Side and back walls for an oil mist collector's lower chamber, 400 a year, oil-tight under 1,800 Pa of suction (estimated). Datum: centre of the underside, x toward the door, z up, in mm.

- Top, z 652: 712 square module; gasket band 326 to 351 out; M8 bolts 339 out, at 0 and ±260; dowels at x -339, y ±300.
- Underside: 674 square hopper rim, leg stubs.
- Front: angles close it outside a doorway, z 30 to 622, seal line x 368. A 640 wide panel slides out. M4 hinge screws: x 347, y -356, z 115, 131, 448, 464.
- Each side: 147 inlet at x 0, z 92, six M5 on a 176 circle; M10 at x 327, z 227, 210 N down.
- Back: M10 at y ±76, z 233 and 309, 105 N down each; M6 at y 108 and 258, z 16.

Oil and suction make every seam a possible leak, so side, back and side are one sheet of 2.5 mm S235. Both rear corners are bends; only short seams at the ends of the flanges and jambs need welding shut. Laser cutting and folding need no press tool at 400 a year. The hinge holes are drilled after folding, because they lie 9 mm behind the front face, close to a bend. Powder coat protects the steel.

Flanges 30 mm wide turn inward at top and bottom. The upper one backs the whole 25 mm gasket band. Its nine 10.5 mm holes take weld nuts, so the bolts go in from above with nobody holding a nut. The lower one laps 11 mm over the hopper's rim, which gives a ledge to weld to.

At the front, 30 mm jambs leave a 652 mm doorway, 6 mm clear on each side of the sliding panel. Their inner edges turn forward 12 mm to the seal line, so a narrow 2.5 mm edge presses into the door's seal.

CAD program (CadQuery, mm):

```python
"""Lower shell."""

import cadquery as cq

WALL = 2.5
PLATE = 5
SEAM, MITRE_GAP = 0.3, 0.5  # gaps between folded edges that are welded
DOWEL_D = 6  # ISO 2338
HALF = 356
FLAT = HALF - 2 * WALL  # where a wall's bend begins
FLANGE = 30
OPENING = HALF - FLANGE
BASE_Z = 699
SEAM_Z = 1356
GASKET_SET = 2.5
FAN_PLATE_Z = SEAM_Z - PLATE / 2
LOWER_TOP = FAN_PLATE_Z - GASKET_SET
FLANGE_BOLT_AT = 339
FLANGE_BOLT_PITCH = 260
SEAM_DOWEL_Y = 300
INLET_Z = 791
COLLAR_D = 151
COLLAR_T = 2
INLET_CIRCLE = 176
INLET_SCREWS = 6
SHELF_Y = 183
SHELF_BOLT_PITCH = 150
SHELF_BOLT_UP = 16
DOOR_FACE = 377
SEAL_SET = 6.5
LIP_OUT = DOOR_FACE - WALL - SEAL_SET - HALF
HINGE_X = 357
HINGE_Z = (838, 1171, 1475, 1820)
HINGE_SCREW_X = 10
HINGE_SCREW_Z = (8, 24)
BRACKET_BOLT_Y, BRACKET_BOLT_Z = 76, (932, 1008)
CROSSBAR_BOLT_X, CROSSBAR_Z = 327, 926
CLEAR = {3: 3.4, 4: 4.5, 5: 5.5, 6: 6.6, 8: 9, 10: 11}
WELD_NUT_HOLE = 10.5
SIDES = (-1, 1)


def module_wrap(height, lintel):
    """Side, back and side in one sheet, with a lipped jamb at each front edge and mitred flanges at top and bottom."""
    bend = 2 * WALL
    walls = cq.Workplane("XY", origin=(0, 0, bend)).rect(2 * FLAT, 2 * FLAT)
    wrap = walls.offset2D(bend).extrude(height - 2 * bend)
    inside = (
        cq.Workplane("XY", origin=(0, 0, bend))
        .rect(2 * FLAT, 2 * FLAT)
        .offset2D(WALL)
        .extrude(height - 2 * bend)
    )
    wrap = wrap.cut(inside)
    wrap = wrap.cut(cq.Workplane(origin=(HALF, 0, height / 2)).box(2 * bend, 2 * OPENING, height))

    # reliefs at the lip's ends
    wrap = wrap.cut(
        cq.Workplane(origin=(HALF, 0, FLANGE - WALL)).box(
            2 * bend,
            2 * OPENING + 2 * bend + WALL,
            height - FLANGE - lintel + bend,
            centered=(True, True, False),
        )
    )
    lip = (
        cq.Workplane("XY", origin=(0, 0, FLANGE))
        .moveTo(HALF + LIP_OUT, OPENING)
        .lineTo(HALF + WALL, OPENING)
        .tangentArcPoint((HALF - WALL, OPENING + bend), relative=False)
        .lineTo(HALF - WALL, OPENING + 2 * bend)
        .lineTo(HALF, OPENING + 2 * bend)
        .lineTo(HALF, OPENING + bend)
        .tangentArcPoint((HALF + WALL, OPENING + WALL), relative=False)
        .lineTo(HALF + LIP_OUT, OPENING + WALL)
        .close()
        .extrude(height - FLANGE - lintel)
    )
    wrap = wrap.union(lip).union(lip.mirror("XZ"))

    flange = (
        cq.Workplane("YZ")
        .moveTo(OPENING, 0)
        .lineTo(FLAT, 0)
        .tangentArcPoint((HALF, bend), relative=False)
        .lineTo(HALF, 2 * bend)
        .lineTo(HALF - WALL, 2 * bend)
        .lineTo(HALF - WALL, bend)
        .tangentArcPoint((FLAT, WALL), relative=False)
        .lineTo(OPENING, WALL)
        .close()
        .extrude(FLAT, both=True)
    )
    top_flange = flange.mirror("XY", (0, 0, height / 2))
    seam_length = FLAT - WALL / 2 - OPENING
    for z, way, edge in ((0, -1, flange), (height, 1, top_flange)):
        for k in range(3):
            wrap = wrap.union(edge.rotate((0, 0, 0), (0, 0, 1), 90 * k))
        for side in SIDES:
            mitre = (
                cq.Workplane(origin=(FLANGE / 2 - HALF, side * (HALF - FLANGE / 2), z))
                .transformed(rotate=(0, 0, -45 * side))
                .box(2 * FLANGE, MITRE_GAP, 2 * bend)
            )
            wrap = wrap.cut(mitre)
            # corner relief, without the weld that fills it
            for x in (-HALF, HALF):
                relief = cq.Workplane(origin=(x, side * HALF, z)).box(
                    2 * bend + WALL, 2 * bend + WALL, 2 * bend + WALL
                )
                wrap = wrap.cut(relief)
            # flange and jamb meet corner to corner
            seam_y = side * (OPENING + FLAT - WALL / 2) / 2
            wrap = wrap.union(
                cq.Workplane(origin=(FLAT, seam_y, z - way * WALL / 2)).box(
                    2 * (WALL - SEAM), seam_length, WALL
                )
            )
            wrap = wrap.union(
                cq.Workplane(origin=(HALF - WALL / 2, seam_y, z - way * bend)).box(
                    WALL, seam_length, 2 * (WALL - SEAM)
                )
            )
    return wrap


def drills(plane, origin, points, diameter, depth, both=False):
    """Cylinders to cut holes with, at points on a plane."""
    return (
        cq.Workplane(plane, origin=origin)
        .pushPoints(points)
        .circle(diameter / 2)
        .extrude(depth, both=both)
    )


height = LOWER_TOP - BASE_Z
shell = module_wrap(height, FLANGE)

# top flange
bolt_row = [k * FLANGE_BOLT_PITCH for k in (-1, 0, 1)]
flange_holes = [(x, side * FLANGE_BOLT_AT) for side in SIDES for x in bolt_row]
flange_holes += [(-FLANGE_BOLT_AT, y) for y in bolt_row]
seam_dowels = [(-FLANGE_BOLT_AT, side * SEAM_DOWEL_Y) for side in SIDES]
shell = shell.cut(drills("XY", (0, 0, height), flange_holes, WELD_NUT_HOLE, -(PLATE + 1)))
shell = shell.cut(drills("XY", (0, 0, height), seam_dowels, CLEAR[DOWEL_D], -(PLATE + 1)))

# both side walls
across = HALF + PLATE
shell = shell.cut(
    drills("XZ", (0, 0, -BASE_Z), [(0, INLET_Z)], COLLAR_D - 2 * COLLAR_T, across, both=True)
)
inlet_screws = (
    cq.Workplane("XZ", origin=(0, 0, INLET_Z - BASE_Z))
    .polarArray(INLET_CIRCLE / 2, 0, 360, INLET_SCREWS)
    .circle(CLEAR[5] / 2)
    .extrude(across, both=True)
)
shell = shell.cut(inlet_screws)
shell = shell.cut(
    drills("XZ", (0, 0, -BASE_Z), [(CROSSBAR_BOLT_X, CROSSBAR_Z)], CLEAR[10], across, both=True)
)

# back wall
bracket_seats = [(side * BRACKET_BOLT_Y, z) for side in SIDES for z in BRACKET_BOLT_Z]
shelf_seats = [(SHELF_Y + side * SHELF_BOLT_PITCH / 2, BASE_Z + SHELF_BOLT_UP) for side in SIDES]
shell = shell.cut(drills("YZ", (-HALF, 0, -BASE_Z), bracket_seats, CLEAR[10], PLATE + 1))
shell = shell.cut(drills("YZ", (-HALF, 0, -BASE_Z), shelf_seats, CLEAR[6], PLATE + 1))

# hinge side
jamb_seats = [(HINGE_X - HINGE_SCREW_X, hinge - z) for hinge in HINGE_Z[:2] for z in HINGE_SCREW_Z]
shell = shell.cut(drills("XZ", (0, WALL - HALF, -BASE_Z), jamb_seats, CLEAR[4], PLATE + 1))

result = shell
```
